- The moving rod of an actuator; it is hollow because the drive screw runs inside it.
- Datum: front end face, positive rearward.
- Outside: slides in a 16.02 mm PTFE-lined bush, through a rubber rod seal and a 16.05 brass scraper.
- Inside: a 10 mm screw whose tip guide, 11.7 mm across, travels between 25.7 and 131.7 in normal work.
- Front: a rod eye with an M14 x 1 spigot, 14.5 deep, clamps a collar against the end face.
- Rear: a nut with an M14 x 1 spigot, 16 deep, its head against the end face.
- Collar and nut head work the end switches, so the end faces must be 155 apart.
- 2,000 N push or pull at stall, with 2.1 N m.
- The rod comes out into dust and splashing water.
- Annual quantity 1,500.

The surface meets grit, water and a seal, so it is C45, turned from thick-walled tube, ground, and hard-chromed. The finished 15.95 leaves 0.07 in the bush.

Length is given by the switches: 155. The bore is 12, which guides the screw's tip with 0.3 of play and leaves a 1.97 mm wall in the middle.

Both ends are tapped M14 x 1, 16.5 deep in front and 18 behind, each 2 mm longer than its spigot. Beyond each thread a 13 mm bore, 3 long, gives the tap room to run out. The plain bore then spans 19.7 to 133.8, so the tip guide never reaches a step in normal work.

The price of M14 in a 16 mm rod is a wall of 0.97 mm beside the threads. Its section is 46 mm2, so a stall gives 44 MPa, with under 7 MPa of shear from the torque. The stress is low, but the wall is easily dented or distorted in chucking.

The part in build123d (millimetres):

```python
"""Piston tube."""

import math
from build123d import *

FINE_PITCH = 1
PISTON_D, PISTON_BORE, PISTON_L = 16, 12, 155
PISTON_THREAD_D = 14  # M14 x 1
COLLAR_L = 2.5
EYE_SPIGOT_L = 17
NUT_SPIGOT_L = 16
EYE_THREAD_END, NUT_THREAD_END = EYE_SPIGOT_L - COLLAR_L + 2, NUT_SPIGOT_L + 2
PISTON_OUTSIDE = [(PISTON_D - 0.05, 0, 0.3), (PISTON_D - 0.05, PISTON_L, 0.1)]
PISTON_CORE_D, TAP_ROOM = PISTON_THREAD_D - FINE_PITCH, 3
PISTON_ENDS = [[(PISTON_THREAD_D, 0, 0.2), (PISTON_THREAD_D, end), (PISTON_CORE_D, end), (PISTON_CORE_D, end + TAP_ROOM), (PISTON_BORE, end + TAP_ROOM + 0.2)]
               for end in (EYE_THREAD_END, NUT_THREAD_END)]
PISTON_INSIDE = PISTON_ENDS[0] + [(d, PISTON_L - z, *size) for d, z, *size in PISTON_ENDS[1][::-1]]


def chamfered(contour, inside=False):
    """A contour's (diameter, z) points with its chamfers cut; its ends run into the faces."""
    step = 2 if inside else -2
    run = [(contour[0][0] + step, contour[0][1]), *contour, (contour[-1][0] + step, contour[-1][1])]
    points = []
    for before, (d, z, *size), after in zip(run, run[1:], run[2:]):
        for near in (before, after) if size else ():
            share = size[0] / math.hypot((near[0] - d) / 2, near[1] - z)
            points.append((d + (near[0] - d) * share, z + (near[1] - z) * share))
        if not size:
            points.append((d, z))
    return points


def half_section(outside, inside=None):
    """The face between two contours, to revolve about Z; without an inner one it reaches the axis."""
    outer = chamfered(outside)
    inner = chamfered(inside, True) if inside else [(0, outer[0][1]), (0, outer[-1][1])]
    return Face(Wire.make_polygon([(d / 2, 0, z) for d, z in outer + inner[::-1]]))


with BuildPart() as piston:
    revolve(half_section(PISTON_OUTSIDE, PISTON_INSIDE), Axis.Z)

result = piston.part
```
